Each end of a folding machine's clamping beam rocks on a pivot that can be set forward or back. This part carries the pivot and slides in the frame. Positions are from the pivot axis at its foremost setting, and from the housing's mid-plane.

- Housing: 40 mm wide and 70 high. Its window is 40.0 high and clear from 20 in front to 52 behind, with corners of radius 6.5.
- Travel: at least 6 mm.
- The beam's cheek runs 30 mm inboard of the mid-plane and must not rub.
- A pivot sleeve of 25 mm enters 20 mm deep from inboard; its M12 bolt passes right through and holds a cover plate outboard.
- An M16 adjusting screw comes from behind, level with the axis. It turns but doesn't advance; its tip stands 29 mm behind.
- The push is 10.5 kN to the rear.
- Housings are welded, so allow some sideways scatter.
- 200 a year.

One block has to be slide, nut and pivot seat, so I mill it from C45, which takes a good thread and wears well.

The body is 39.9 mm high, for a close fit in the window, and 65 mm long, which leaves 7 mm of travel. It is 40.8 mm wide in a 40 mm housing. With the cover plate bolted on, there is 0.8 mm of side play in all, so scatter in the welded frame doesn't jam it.

An inboard flange, 56 mm high, overlaps the window by 8 mm above and below. Its face stops 1 mm short of the beam's cheek. The 25 mm seat is 20 mm deep, with a 13.5 mm bolt hole behind it.

The M16 thread is 26 mm deep. The screw engages by 16 mm at the foremost setting and 23 mm at the rearmost. 10.5 kN on 157 mm² is 67 MPa.

CAD program (CadQuery, mm):

```python
"""Nut block. Slides in the housing's window; its flange and the plate on its outer face keep it in, with play for the welded frame's scatter."""

import cadquery as cq

PITCH = {4: 0.7, 5: 0.8, 6: 1, 8: 1.25, 10: 1.5, 12: 1.75, 16: 2}
CLEAR = {4: 4.5, 5: 5.5, 6: 6.6, 8: 9, 10: 11, 12: 13.5, 16: 17.5}
STAND_X = 1615
STAND_W = 50
STAND_OUT = STAND_X + STAND_W / 2
SPACER_T = 10
HEAD_T = 20
HEAD_IN = STAND_OUT + SPACER_T
HEAD_X = HEAD_IN + HEAD_T / 2
PIVOT_D = 25
PIVOT_FLOAT = 1
BEAM_HALF = 1605
CHEEK_T = 25
CHEEK_OUT = BEAM_HALF + CHEEK_T
NUT_BLOCK = 40
NUT_CORNER = 7
NUT_FRONT = -20
NUT_REAR = 45
HOUSING_W = 40
NUT_FLANGE = 8
PIVOT_SEAT = 20
NUT_FLOAT = 0.4
NUT_INNER = CHEEK_OUT + PIVOT_FLOAT - HEAD_X
NUT_SIDE = HOUSING_W / 2 + NUT_FLOAT


def rounded_block(start, end, height):
    """A block from start to end in x, with its corners rounded."""
    return (
        cq.Workplane("YZ", origin=(start, (NUT_FRONT + NUT_REAR) / 2, 0))
        .rect(NUT_REAR - NUT_FRONT, height)
        .extrude(end - start)
        .edges("|X")
        .fillet(NUT_CORNER)
    )


def tap(d, depth):
    """Blind thread from the rear face; the core hole runs two pitches further."""
    core = round(d - PITCH[d], 1)
    core_end = NUT_REAR - depth - 2 * PITCH[d]
    return (
        cq.Workplane("XY")
        .polyline([
            (0, NUT_REAR),
            (d / 2, NUT_REAR),
            (d / 2, NUT_REAR - depth),
            (core / 2, NUT_REAR - depth),
            (core / 2, core_end),
            (0, core_end - 0.3 * core),
        ])
        .close()
        .revolve(360, (0, 0, 0), (0, 1, 0))
    )


half = NUT_BLOCK / 2 - 0.05
body = rounded_block(-NUT_SIDE, NUT_SIDE, 2 * half)
flange = rounded_block(NUT_INNER, -NUT_SIDE, NUT_BLOCK + 2 * NUT_FLANGE)

result = (
    body.union(flange)
    .copyWorkplane(cq.Workplane("ZY", origin=(NUT_INNER, 0, 0)))
    .cboreHole(CLEAR[12], PIVOT_D, PIVOT_SEAT)
    .cut(tap(16, 26))
)
```
